Two equal cores, end to end on one shaft, carry the magnets of a servo motor. That makes 40,000 a year.

Datum: shaft axis, angles from the middle of a magnet. Each core is 36 mm long and bears eight arc magnets, 35.6 mm long, each spanning 41.5 degrees, with an inside radius of 30.5 mm and edges 1.2 mm thick. The magnets are bonded on and need an equal pitch. The second core's magnets must stand 7.5 degrees further round than the first's, and a press operator has to get that right every time.

The shaft's seat is ground to between 31.044 and 31.060 mm. Each core passes on 10.75 N m at peak, both ways, up to 3000 rpm. The magnets' flux, 1.05 mWb a pole over both cores, returns through them and hardly changes as the rotor turns.

A nearly steady flux needs no laminations, so a solid core will do, and pressed and sintered iron powder gives its ribs and holes without cutting. With 15 mm of iron between bore and magnets, half a pole's flux makes only about 0.5 T.

Eight ribs, 1.5 mm wide and 0.8 mm high, space the magnets with 0.18 mm free on each side. They stay below the magnets' 1.2 mm edges.

The bore is turned to 31 H7 after sintering, which makes it 0.019 to 0.060 mm tight. The loosest fit presses with roughly 35 MPa. Even if roughness takes half, friction of 0.1 holds about 95 N m, so there is no key.

Two 5 mm jig holes lie 3.75 degrees off a magnet's middle. Turn the second core over on the same pins and its magnets stand 7.5 degrees on. One tool makes both cores.

The pins take a core either way up, and a second core that isn't turned over stands at 0 degrees instead of 7.5. So the punch sinks a dimple 3 mm across and 0.5 mm deep into the face at z = 0, 23 mm from the axis and midway between the jig holes. Both cores go on with the dimple outward. The ribs must then step by 4 mm where the cores meet, and don't step at all if one core is the wrong way up; this is checked before the magnets are bonded.

The part in FreeCAD (millimetres):

```python
"""Rotor core."""

from math import cos, radians, sin, sqrt

import FreeCAD as App
import Part
from FreeCAD import Vector

LEAD_IN = 0.5
SHEET = 0.5
SHEETS = 144
STACK_L = SHEETS * SHEET
POLES, STAGGER, CORE_D, CORE_L = 8, 7.5, 61, STACK_L / 2
CORE_BORE = 31
CORE_RIB_W = 1.5
CORE_RIB_H = 0.8
CORE_RIB_R = 0.3
JIG_HOLE_R, JIG_HOLE_D = 23, 5  # pins of the press clock the two cores
MARK_D, MARK_DEPTH = 3, 0.5  # a dimple marks the face that goes outward on both cores


def polar(r, angle):
    return Vector(r * cos(radians(angle)), r * sin(radians(angle)), 0)


def around(r, angles):
    return [polar(r, a) for a in angles]


def core_outline():
    """A circle with a rounded rib between each two poles."""
    r, side = CORE_D / 2, CORE_RIB_W / 2
    root, tip = sqrt(r**2 - side**2), r + CORE_RIB_H
    shoulder, flat = tip - CORE_RIB_R, side - CORE_RIB_R
    bulge = CORE_RIB_R * sin(radians(45))
    rib = [
        Vector(root, -side, 0),
        Vector(shoulder, -side, 0),
        Vector(shoulder + bulge, -flat - bulge, 0),
        Vector(tip, -flat, 0),
        Vector(tip, flat, 0),
        Vector(shoulder + bulge, flat + bulge, 0),
        Vector(shoulder, side, 0),
        Vector(root, side, 0),
    ]
    pitch = 360 / POLES
    edges = []
    for k in range(POLES):
        angle = (k + 0.5) * pitch
        turn = App.Rotation(Vector(0, 0, 1), angle)
        p = [turn.multVec(v) for v in rib]
        next_root = App.Rotation(Vector(0, 0, 1), angle + pitch).multVec(rib[0])
        edges += [
            Part.LineSegment(p[0], p[1]).toShape(),
            Part.Arc(p[1], p[2], p[3]).toShape(),
            Part.LineSegment(p[3], p[4]).toShape(),
            Part.Arc(p[4], p[5], p[6]).toShape(),
            Part.LineSegment(p[6], p[7]).toShape(),
            Part.Arc(p[7], polar(r, angle + pitch / 2), next_root).toShape(),
        ]
    return Part.Face(Part.Wire(edges))


def jig_holes():
    """Half the stagger off a pole: the second core, turned over on the same pins, is staggered."""
    return around(JIG_HOLE_R, (STAGGER / 2, 180 + STAGGER / 2))


bore = CORE_BORE / 2
core = core_outline().extrude(Vector(0, 0, CORE_L))
core = core.cut(Part.makeCylinder(bore, CORE_L))
core = core.cut(Part.makeCone(bore + LEAD_IN, bore, LEAD_IN))
core = core.cut(Part.makeCone(bore, bore + LEAD_IN, LEAD_IN, Vector(0, 0, CORE_L - LEAD_IN)))
for p in jig_holes():
    core = core.cut(Part.makeCylinder(JIG_HOLE_D / 2, CORE_L, p))
# its flank slopes, to let go of the punch
core = core.cut(Part.makeCone(MARK_D / 2, MARK_D / 2 - MARK_DEPTH, MARK_DEPTH, polar(JIG_HOLE_R, STAGGER / 2 + 90)))

result = core
Part.show(result)
```
